The turret carries a robot's arm round a vertical axis, in release spray; 200 are needed a year. From the floor on that axis, x forward and y left, it takes a reducer from below at z 270 (210 mm spigot, eleven M10 at 117 mm radius), an 80-tooth gear of module 2.5 with a 95 mm bearing from z 313, and the shoulder reducer at y -17 about x 185, z 520 (204 mm spigot, sixteen M10 at 121 mm radius). Two motors (110 mm spigot, four M8 on 145 mm) seat at z 372, 130 mm out at 164°, and at y 50 on the shoulder axis; cables rise through a 60 mm hole. The shoulder peaks at 3,060 N m, the turret at 2,450 N m, and stops, 24 mm pins of tough 42CrMo4 in 34 mm sleeves, made to bend in a crash, meet it 158 mm from the vertical axis (at 135°, standing up from z 217, after ±163°) and 159 mm from the shoulder's. A 72 mm shaft seal sits from z 325. A hose tray takes two M8 (x ±58, y -154, z 305), the thick conduit's clamp two M6 (x -198, y 44 and 76, z 345), and the thin conduit's gland an M32 x 1.5 thread in the gusset (x -8, z 392). An 8 mm pin sets the zero of each axis (at x 0, y 148, and at x 88, z 636), four M12 eyes lift the robot, and M10 plugs shut the grease holes.

The two reducer seats must stay true to each other under 3,060 N m, so I make one stiff piece: a sand casting in ductile iron, with 1.2 to 1.5° of draft on drum and deck and 3 mm of stock on the main seats.

A drum about 278 mm across covers the gear, under a 20 mm deck, and a pot beside it holds the pinion. The shoulder housing stands on a pedestal with a 12 mm gusset, and two 14 mm buttresses brace it toward the motor. Each shoulder screw carries 3,060 / 0.121 / 16 = 1.6 kN sideways, which the clamped face takes by friction.

Where the shoulder's stop strikes, the gusset is thickened to 33 mm. The other stop meets a dog cast on the drum, on which the motor alone pushes with 2,450 / 0.158 = 15.5 kN. A run into it at speed strikes harder, until the pin bends: at a yield of 750 N/mm², and 24 mm above its socket, that takes 24³ / 6 x 750 / 24 = 72 kN. Where the dog leaves the drum, 30 mm higher, it is 32 by 57 mm and bears 72,000 x 30 / 17,300 = 125 N/mm², half of the 250 or so at which ductile iron yields. Its flanks are radial, and touch the sleeve at 163° each way.

The bores under the deck are machined from below in one line: reducer, bearing, seal and cable entry.

The part in build123d (millimetres):

```python
"""Turret. J1 is its vertical axis, J2 the shoulder's."""

import math
from collections import namedtuple
from functools import cache
from build123d import *

WAY = {"+X": (1, 0, 0), "-X": (-1, 0, 0), "+Y": (0, 1, 0), "-Y": (0, -1, 0), "+Z": (0, 0, 1), "-Z": (0, 0, -1)}
UP, DOWN = (Align.CENTER, Align.CENTER, Align.MIN), (Align.CENTER, Align.CENTER, Align.MAX)
CUT = Mode.SUBTRACT
PIPE = 9.73  # thread G 1/8
PITCH = {3: 0.5, 4: 0.7, 5: 0.8, 6: 1, 8: 1.25, PIPE: 0.907, 10: 1.5, 12: 1.75, 16: 2, 20: 1.5, 32: 1.5, 36: 1.5}
TAP_DRILL = {3: 2.5, 4: 3.3, 5: 4.2, 6: 5, 8: 6.8, PIPE: 8.8, 10: 8.5, 12: 10.2, 20: 18.5, 32: 30.5, 36: 34.5}
CLEAR = {3: 3.4, 4: 4.5, 5: 5.5, 6: 6.6, 8: 9, 10: 11, 12: 13.5, 16: 17.5}
SINK = {3: 6.5, 4: 8, 5: 10, 6: 11, 8: 15, 10: 18, 12: 20, 16: 32}
STOCK = 3
LEAD = 0.5
DRAFT = math.tan(math.radians(1.5))
Holes = namedtuple("Holes", "out level points d depth kind m sink")
Seat = namedtuple("Seat", "out level centre d depth core kind")  # kind: face, room, fit, or spigot or groove (core is left standing)
Flat = namedtuple("Flat", "out level centre length width")


def tapped(out, level, points, m, depth, through=False):
    return Holes(out, level, points, m, depth, "tapped through" if through else "tapped", m, 0)


def cleared(out, level, points, m, depth, sink=0):
    return Holes(out, level, points, CLEAR[m], depth, "drilled", m, sink)


def drilled(out, level, points, d, depth, kind="drilled"):
    return Holes(out, level, points, d, depth, kind, 0, 0)


def polar(r, angle, centre=(0, 0)):
    return centre[0] + r * math.cos(math.radians(angle)), centre[1] + r * math.sin(math.radians(angle))


def circle(r, count, start=0, centre=(0, 0)):
    return [polar(r, start + 360 * k / count, centre) for k in range(count)]


def corners(a, b, centre=(0, 0)):
    return [(centre[0] + i * a, centre[1] + j * b) for i, j in ((1, 1), (-1, 1), (-1, -1), (1, -1))]


def plane(out, level=0, at=(0, 0)):
    origin = {"X": (level, *at), "Y": (at[0], level, at[1]), "Z": (*at, level)}[out[1]]
    return Plane(origin, (0, 1, 0) if out[1] == "X" else (1, 0, 0), WAY[out])


def polygon(on, points, r=0):
    """All corners are rounded by r, or a single one by a third number on its point."""
    with BuildSketch(on) as sketch:
        Polygon(*[p[:2] for p in points], align=None)
        if r:
            fillet(sketch.vertices(), r)
        for x, y, radius in [p for p in points if len(p) == 3]:
            fillet(sketch.vertices().sort_by_distance((x, y))[0], radius)
    return sketch.sketch


def turned(profile, on=Plane.XY, mode=Mode.ADD):
    """Revolves a profile of (radius, height) about the plane's normal."""
    revolve(polygon(Plane(on.origin, on.x_dir, -on.y_dir), profile), Axis(on.origin, on.z_dir), mode=mode)


def ring(inner, outer, z0, z1, on=Plane.XY, mode=Mode.ADD):
    turned([(inner / 2, z0), (outer / 2, z0), (outer / 2, z1), (inner / 2, z1)], on, mode)


def block(x0, x1, y0, y1, z0, z1, mode=Mode.ADD):
    with Locations((min(x0, x1), min(y0, y1), min(z0, z1))):
        Box(abs(x1 - x0), abs(y1 - y0), abs(z1 - z0), align=Align.MIN, mode=mode)


def blend(part, r, *near):
    """Rounds the edges that pass nearest to these points."""
    fillet([min(part.edges(), key=lambda e: e.distance_to(p)) for p in near], r)


def machine(*features):
    """Takes faces, seats and holes out of the piece in hand."""
    for f in features:
        if isinstance(f, Flat):
            with Locations(plane(f.out, f.level, f.centre)):
                Box(f.length, f.width, STOCK + 1, align=UP, mode=CUT)
        elif isinstance(f, Seat):
            r, c = f.d / 2, f.core / 2
            profile = {"fit": [(0, 0), (r + LEAD, 0), (r, -LEAD), (r, -f.depth), (0, -f.depth)],
                       "spigot": [(c - LEAD, 0), (r, 0), (r, -f.depth), (c, -f.depth), (c, -LEAD)],
                       "groove": [(c, 0), (r, 0), (r, -f.depth), (c, -f.depth)]}
            turned(profile.get(f.kind, [(0, 0), (r, 0), (r, -f.depth), (0, -f.depth)]), plane(f.out, f.level, f.centre), CUT)
        else:
            with Locations(*[plane(f.out, f.level, p) for p in f.points]):
                Cylinder(f.d / 2, f.depth, align=DOWN, mode=CUT)
                if f.kind == "tapped":
                    Cylinder(TAP_DRILL[f.m] / 2, f.depth + 2 * PITCH[f.m], align=DOWN, mode=CUT)
                if f.sink:
                    Cylinder(SINK[f.m] / 2, f.sink, align=DOWN, mode=CUT)


SHOULDER_OUT, SHOULDER_UP = 185, 520
ARM_LEAN = 28
SHOULDER = (SHOULDER_OUT, SHOULDER_UP)
J1_RANGE = (-160, 160)
OVERRUN = 3  # degrees from a software limit to its buffer
BUFFER_D = 34
ZERO_PIN = 8
Motor = namedtuple("Motor", "size length flange spigot pilot pcd bolt shaft reach core stack")
MAIN_MOTOR = Motor(130, 188, 14, 110, 6, 145, 8, 22, 55, 68, 72)
GLAND_DEEP = 1.6
GLAND_WIDE = 2.7


def motor_screws(m, centre=(0, 0)):
    return circle(m.pcd / 2, 4, 45, centre)


def motor_seats(out, level, centre, depth, core):
    """The recess for the O-ring round a large motor's spigot, and the bore that centres it."""
    d = MAIN_MOTOR.spigot
    return [Seat(out, level, centre, d + 2 * GLAND_WIDE, GLAND_DEEP, core, "room"), Seat(out, level - GLAND_DEEP, centre, d, depth - GLAND_DEEP, core, "fit")]


Reducer = namedtuple("Reducer", "flange flange_z rear rear_z front front_z output output_z case_holes output_holes")
J1_CASE_ANGLES = [a for a in range(22, 360, 30) if a != 172]  # the pinion stands where the twelfth would be
J1_CASE_R, J1_CARRIER_R = 117, 62
J2_CASE = circle(121, 16, 11.25)
J2_CARRIER = [polar(70, group + 17 * k) for group in (60, 180, 300) for k in range(-2, 3)]
J1_REDUCER = Reducer(260, (0, 67), 210, -8, 200, 67, 170, 79, cleared("+Z", 67, [polar(J1_CASE_R, -a) for a in J1_CASE_ANGLES], 10, 67, 4), tapped("+Z", 79, circle(J1_CARRIER_R, 8, 22.5), 12, 24))
J2_REDUCER = Reducer(262, (0, 20), 204, -37, 200, 20, 180, 30, cleared("+Z", 20, J2_CASE, 10, 20), tapped("+Z", 30, J2_CARRIER, 10, 20))
SUN_TOP = 18
J1_STOP_R = 158
J1_STOP_ANGLE = 135
J1_ZERO = (0, 148)
CLAMP_SPAN = 32
INSERT_D = 60
TURRET_SEAT, TURRET_TOP, DRUM_R, DECK = 270, 355, 139, 20
MODULE = 2.5
GEAR_TEETH = 80
PINION_TEETH = 24
PINION_ANGLE = 164
PINION = polar(MODULE * (GEAR_TEETH + PINION_TEETH) / 2, PINION_ANGLE)
J1_MOTOR_SEAT, POT_FLOOR, POT_D = 372, 283, 72
DECK_BACK, DECK_NEAR, DECK_FAR = -198, -70, 110
HOUSING_R, HOUSING_FRONT, HOUSING_BACK, J2_SEAT, J2_FLOOR, J2_MOTOR_SEAT = 140, -35, 17, -17, 22, 50
GUSSET = [(-190, TURRET_TOP - 5), (60, TURRET_TOP - 5), (60, 525), (12, 509, 80), (-45, 469, 120), (-84, 448, 120), (-168, 385, 20), (-190, 382, 5)]
GUSSET_Y, GUSSET_CORE, PEDESTAL_FRONT, PEDESTAL_BACK = (-47, -35), 24, 197, -14
GUSSET_PORT = tapped("-Y", GUSSET_Y[0], [(-8, 392)], 32, GUSSET_Y[1] - GUSSET_Y[0], True)  # the thin conduit starts here
BUTTRESSES, BUTTRESS_THICK = [(46, 500, 112), (100, 425, 66)], 14  # place, top and foot of each
GEAR_SEAT = TURRET_SEAT + SUN_TOP
THIN_BEARING = (75, 95, 10)  # 6815
BOSS_FACE = GEAR_SEAT + 25
TRAY_Y, TRAY_SCREWS = -154, [(-58, 305), (58, 305)]
CLAMP_AT = (60, TURRET_TOP - DECK / 2)  # the thick conduit's clamp
DOG_ANGLE, DOG_IN, DOG_OUT, DOG_BOTTOM = J1_STOP_ANGLE + 180, 134, 166, 241  # its flanks meet the stop of J1
DOG_FLANK = math.tan(math.radians(180 - J1_RANGE[1] - OVERRUN) - math.asin(BUFFER_D / 2 / J1_STOP_R))
ANVIL = [(60, 440), (60, 530), (8, 530), (8, 488)]  # the gusset is thicker where the stop of J2 meets it
ZERO_R, ZERO_SKEW, EAR_R, EAR_Y = 151, 12, 11, (-13, 5)  # the ear for the zero hole of J2
J2_ZERO = polar(ZERO_R, 90 + ARM_LEAN + ZERO_SKEW, SHOULDER)
TURRET_UNDER = [Seat("-Z", TURRET_SEAT - STOCK, (0, 0), J1_REDUCER.flange + 1, STOCK, J1_REDUCER.rear - 6, "face"),
                Seat("-Z", TURRET_SEAT, (0, 0), J1_REDUCER.rear, 42, J1_REDUCER.rear - 6, "fit"),
                Seat("-Z", BOSS_FACE - STOCK, (0, 0), 120, STOCK, 56, "face"),
                Seat("-Z", BOSS_FACE, (0, 0), THIN_BEARING[1], THIN_BEARING[2], 56, "fit"),
                Seat("-Z", BOSS_FACE + THIN_BEARING[2], (0, 0), 88, 2, 56, "room"),
                Seat("-Z", BOSS_FACE + THIN_BEARING[2] + 2, (0, 0), 72, 8, 56, "fit")]
DECK_BORE = Seat("-Z", TURRET_UNDER[-1].level + TURRET_UNDER[-1].depth, (0, 0), INSERT_D, TURRET_TOP - TURRET_UNDER[-1].level - TURRET_UNDER[-1].depth + 0.5, 56, "fit")
TURRET_J1_HOLES = tapped("-Z", TURRET_SEAT, [polar(J1_CASE_R, a) for a in J1_CASE_ANGLES], 10, 20)
J1_MOTOR_FACE = Flat("+Z", J1_MOTOR_SEAT, PINION, 136, 136)
J1_MOTOR_SEATS = motor_seats("+Z", J1_MOTOR_SEAT, PINION, MAIN_MOTOR.pilot, POT_D)
J1_MOTOR_HOLES = tapped("+Z", J1_MOTOR_SEAT, motor_screws(MAIN_MOTOR, PINION), MAIN_MOTOR.bolt, 18)
J1_GREASE = tapped("+Z", TURRET_TOP, [(-22, 78)], 10, DECK, True)  # grease for the gears goes in here
TURRET_J1_ZERO = drilled("-Z", TURRET_SEAT + 1, [J1_ZERO], ZERO_PIN, 20, "reamed")
J1_ZERO_WAY = drilled("+Z", TURRET_TOP, [J1_ZERO], ZERO_PIN + 0.5, TURRET_TOP - TURRET_SEAT - 19, "spot")
TURRET_J2_ZERO = drilled("-Y", EAR_Y[0], [J2_ZERO], ZERO_PIN, EAR_Y[1] - EAR_Y[0] + 1, "reamed")
EYE_THREADS = tapped("+Z", TURRET_TOP, [(89, 87), *[polar(121, a) for a in (110, 245)], polar(146, DOG_ANGLE)], 12, 24)
J2_SEATS = [Seat("-Y", GUSSET_Y[0] - 1, SHOULDER, 2 * HOUSING_R + 2, HOUSING_FRONT - GUSSET_Y[0] + 1, 2 * HOUSING_R - 22, "room"),
            Seat("-Y", HOUSING_FRONT, SHOULDER, J2_REDUCER.flange + 1, J2_SEAT - HOUSING_FRONT, J2_REDUCER.rear - 6, "room"),
            Seat("-Y", J2_SEAT, SHOULDER, J2_REDUCER.rear, J2_FLOOR - J2_SEAT, J2_REDUCER.rear - 6, "fit")]
TURRET_J2_HOLES = tapped("-Y", J2_SEAT, [(SHOULDER_OUT + x, SHOULDER_UP + z) for x, z in J2_CASE], 10, 19)
TRAY_PADS = [Flat("-Y", TRAY_Y, (x, 322), 30, 72) for x, _ in TRAY_SCREWS]
TRAY_THREADS = tapped("-Y", TRAY_Y, TRAY_SCREWS, 8, 16)
J2_MOTOR_CORE = MAIN_MOTOR.spigot - 2 * STOCK
J2_MOTOR_SEATS = [Seat("+Y", J2_MOTOR_SEAT + STOCK, SHOULDER, 176, STOCK, J2_MOTOR_CORE, "face"), *motor_seats("+Y", J2_MOTOR_SEAT, SHOULDER, J2_MOTOR_SEAT - J2_FLOOR, J2_MOTOR_CORE)]
J2_MOTOR_HOLES = tapped("+Y", J2_MOTOR_SEAT, motor_screws(MAIN_MOTOR, SHOULDER), MAIN_MOTOR.bolt, 18)
J2_GREASE = tapped("+Y", J2_FLOOR + 13, [polar(94, -90, SHOULDER)], 10, 13, True)
TURRET_CLAMP_HOLES = tapped("-X", DECK_BACK, [(CLAMP_AT[0] + s * CLAMP_SPAN / 2, CLAMP_AT[1]) for s in (-1, 1)], 6, 12)


def ear(on, at, angle, length):
    """A round-ended lug about a zero hole; it points along that angle."""
    with BuildSketch(on) as sketch, Locations(polar(-length / 2, angle, at)):
        SlotCenterToCenter(length, 2 * EAR_R, rotation=angle)
    return sketch.sketch


def deck_outline(z, inset):
    with BuildSketch(Plane.XY.offset(z)) as sketch:
        Polygon((DECK_BACK + inset, DECK_NEAR + inset), (-40, DECK_NEAR + inset), (-40, DECK_FAR - inset), (DECK_BACK + inset, DECK_FAR - inset), align=None)
        near, far = sketch.vertices().group_by(Axis.X)[0].sort_by(Axis.Y)
        fillet(near, 40 - inset)
        fillet(far, 14 - inset)
    return sketch.sketch


@cache
def turret_drum():
    """The deck and all that lies under it, with the motor's pad."""
    under = TURRET_SEAT - STOCK
    with BuildPart() as drum:
        turned([(0, under), (J1_REDUCER.flange / 2 - 1, under), (J1_REDUCER.flange / 2, TURRET_SEAT + 1), (DRUM_R - 1.2, TURRET_SEAT + 1), (DRUM_R + 0.6, TURRET_TOP), (0, TURRET_TOP)])
        dog = [(u, s * u * DOG_FLANK) for u, s in ((DOG_IN, -1), (DOG_OUT, -1), (DOG_OUT, 1), (DOG_IN, 1))]
        for on, outline, z in ((Plane.XY.rotated((0, 0, DOG_ANGLE)), dog, DOG_BOTTOM), (Plane.XY, corners(EAR_R, 2 * EAR_R, (0, J1_ZERO[1] - EAR_R)), TURRET_SEAT + 1)):
            extrude(polygon(on.offset(z), outline, 4), TURRET_TOP - z, taper=-1.2)
        loft([deck_outline(TURRET_TOP - DECK, DECK * DRAFT), deck_outline(TURRET_TOP, 0)])
        turned([(0, POT_FLOOR - 9), (POT_D / 2 + 9, POT_FLOOR - 9, 7), (POT_D / 2 + 11, TURRET_TOP - 5), (0, TURRET_TOP - 5)], plane("+Z", 0, PINION))
        for x, _ in TRAY_SCREWS:
            loft([polygon(Plane.XY.offset(z), corners(half, 8 + half, (x, TRAY_Y - STOCK + 21))) for z, half in ((290, 11.5), (TURRET_TOP, 13))])
        loft([polygon(Plane.XY.offset(z), corners(half, half, PINION), 10) for z, half in ((TURRET_TOP - 1, 66.5), (J1_MOTOR_SEAT + STOCK, 66))])
    return drum.part


@cache
def turret_chamber():
    under, r = TURRET_SEAT - STOCK, J1_REDUCER.rear / 2 - STOCK
    with BuildPart() as chamber:
        turned([(0, under), (r, under), (r, TURRET_TOP - DECK - 6), (r - 6, TURRET_TOP - DECK), (64, TURRET_TOP - DECK), (58, TURRET_TOP - DECK - 6), (58, BOSS_FACE - STOCK), (28, BOSS_FACE - STOCK), (28, TURRET_TOP), (0, TURRET_TOP)])
        ring(0, POT_D, POT_FLOOR, J1_MOTOR_SEAT + STOCK, plane("+Z", 0, PINION))
    return chamber.part


@cache
def turret_body():
    axis, front, r, behind = plane("+Y", 0, SHOULDER), HOUSING_FRONT - STOCK, J2_REDUCER.rear / 2 - STOCK, Plane.XZ.offset(-PEDESTAL_BACK)
    with BuildPart() as body:
        add(turret_drum())
        extrude(polygon(Plane.XZ.offset(-GUSSET_Y[1]), GUSSET), GUSSET_Y[1] - GUSSET_Y[0], dir=(0, -1, 0))
        block(42, PEDESTAL_FRONT, GUSSET_Y[0], PEDESTAL_BACK, TURRET_TOP, 470)
        extrude(polygon(behind, GUSSET) & polygon(behind, ANVIL), PEDESTAL_BACK - GUSSET_Y[1] + 1, dir=(0, -1, 0))
        extrude(ear(Plane.XZ.offset(-EAR_Y[1]), J2_ZERO, 90 + ARM_LEAN + ZERO_SKEW, 20), EAR_Y[1] - EAR_Y[0], dir=(0, -1, 0))
        for x, top, foot in BUTTRESSES:
            extrude(polygon(Plane.YZ.offset(x), [(PEDESTAL_BACK - 2, TURRET_TOP - 2), (foot, TURRET_TOP - 2), (foot, TURRET_TOP + 6, 5), (HOUSING_BACK - 2, top), (PEDESTAL_BACK - 2, top)]), BUTTRESS_THICK, dir=(1, 0, 0))
        ring(0, 2 * HOUSING_R - 8, GUSSET_Y[0], front, axis, CUT)
        turned([(0, front), (HOUSING_R, front), (HOUSING_R, HOUSING_BACK, 4), (112, HOUSING_BACK, 6), (112, J2_FLOOR + 13, 6), (85, J2_FLOOR + 13, 3), (85, J2_MOTOR_SEAT + STOCK), (0, J2_MOTOR_SEAT + STOCK)], axis)
        turned([(0, front), (J2_REDUCER.flange / 2 - STOCK, front), (J2_REDUCER.flange / 2 - STOCK, J2_SEAT - STOCK), (r, J2_SEAT - STOCK), (r, J2_FLOOR + 1), (J2_MOTOR_CORE / 2, J2_FLOOR + 1),
                (J2_MOTOR_CORE / 2, J2_MOTOR_SEAT + STOCK), (0, J2_MOTOR_SEAT + STOCK)], axis, CUT)
        ring(0, GUSSET_CORE, *GUSSET_Y, plane("+Y", 0, GUSSET_PORT.points[0]), CUT)
        first, second = [x for x, _, _ in BUTTRESSES]
        blend(body, 4, *[(x, 40, TURRET_TOP) for x in (first, first + BUTTRESS_THICK, second)], (83, PEDESTAL_BACK, TURRET_TOP))  # roots of the buttresses and of the tray's pads
        blend(body, 4, *[(x + side, -126, 320) for x, _ in TRAY_SCREWS for side in (-13, 13)])
    return body.part


@cache
def turret_casting():
    with BuildPart() as casting:
        add(turret_body())
        add(turret_chamber(), mode=CUT)
    return casting.part


@cache
def make_turret():
    with BuildPart() as turret:
        add(turret_casting())
        machine(*TURRET_UNDER, TURRET_J1_HOLES, J1_MOTOR_FACE, *J1_MOTOR_SEATS, J1_MOTOR_HOLES, J1_GREASE, DECK_BORE, TURRET_J1_ZERO, J1_ZERO_WAY, EYE_THREADS)
        machine(*J2_SEATS, TURRET_J2_HOLES, *TRAY_PADS, TRAY_THREADS, *J2_MOTOR_SEATS, J2_MOTOR_HOLES, J2_GREASE, TURRET_J2_ZERO, TURRET_CLAMP_HOLES, GUSSET_PORT)
    return turret.part


result = make_turret()
```
